Four lines, of 28, 12, 12 and 10 mm, rise loose through a fixed steel tube in the middle of a robot's swing axis. Laid side by side with a little room between them, they fill a circle of 48 mm. The turret above swings 170° each way, so the lines twist and rub where they enter and leave the tube, and they bend away sideways just beyond it. Design the piece that protects them at each end. The tube's bore is 62 mm with a 1 mm chamfer at the mouth, and its end face is 70 mm across at the top and 82 at the bottom. The same piece must serve both ends. It's dry in there. We need 2,000 a year.

The lines need a smooth, rounded way out of a steel edge, and the piece must stay put while they twist. I mould it in PA6, which is tough and slides well against cable jackets.

A 40 mm sleeve goes into the tube. It tapers from 61.5 to 60.7 mm outside, which gives draft and leaves 0.5 mm in the 62 mm bore at the shoulder. PA6 swells by about 0.5% in room air, 0.3 mm here, so 0.2 mm stays for the glue. With only 0.1 mm to start from, a 61.9 mm sleeve could bind and wipe off its glue before it's home. A shoulder of 65.2 mm reaches past the tube's chamfer and rests on its end face, so depth needs no gauge.

The bore is 56.6 mm at its narrowest, about 4 mm clear all round the 48 mm bundle. Toward the mouth it opens in a 10 mm radius onto an 82 mm flange, so a line leaning sideways lies on a curve. The bore's other end, 40 mm inside the tube, stands 2.7 mm proud of the tube's wall, and the lines can rub on it as they twist. So it has a 1 mm radius there, not a square edge. The flange's underside is hollowed with a 6 mm radius that follows the bell, which keeps the wall between about 2 and 4 mm and avoids a thick ring that would sink.

CAD program (CadQuery, mm):

```python
"""Tube liner."""

import cadquery as cq

TUBE_LINER = [(56.6, -40, 1), (60.7, -40, -0.5), (61.5, 0), (65.2, 0), (65.6, 9.5, 6), (82, 9.5), (82, 12, 1), (58, 12, 10)]  # one in each end, with a bell mouth


def sketch(outline):
    """Half section; a positive size rounds its corner, a negative one chamfers it."""
    points = [(d / 2, z) for d, z, *_ in outline]
    face = cq.Sketch().polygon(points + points[:1])
    for (u, v), (_, _, *size) in zip(points, outline):
        if size:
            corner = face.reset().vertices(cq.selectors.NearestToPointSelector((u, v, 0)))
            if size[0] > 0:
                corner.fillet(size[0])
            else:
                corner.chamfer(-size[0])
    return face.reset()


liner = (
    cq.Workplane("XZ")
    .placeSketch(sketch(TUBE_LINER))
    .revolve(360, (0, 0, 0), (0, 1, 0))
)

result = liner
```
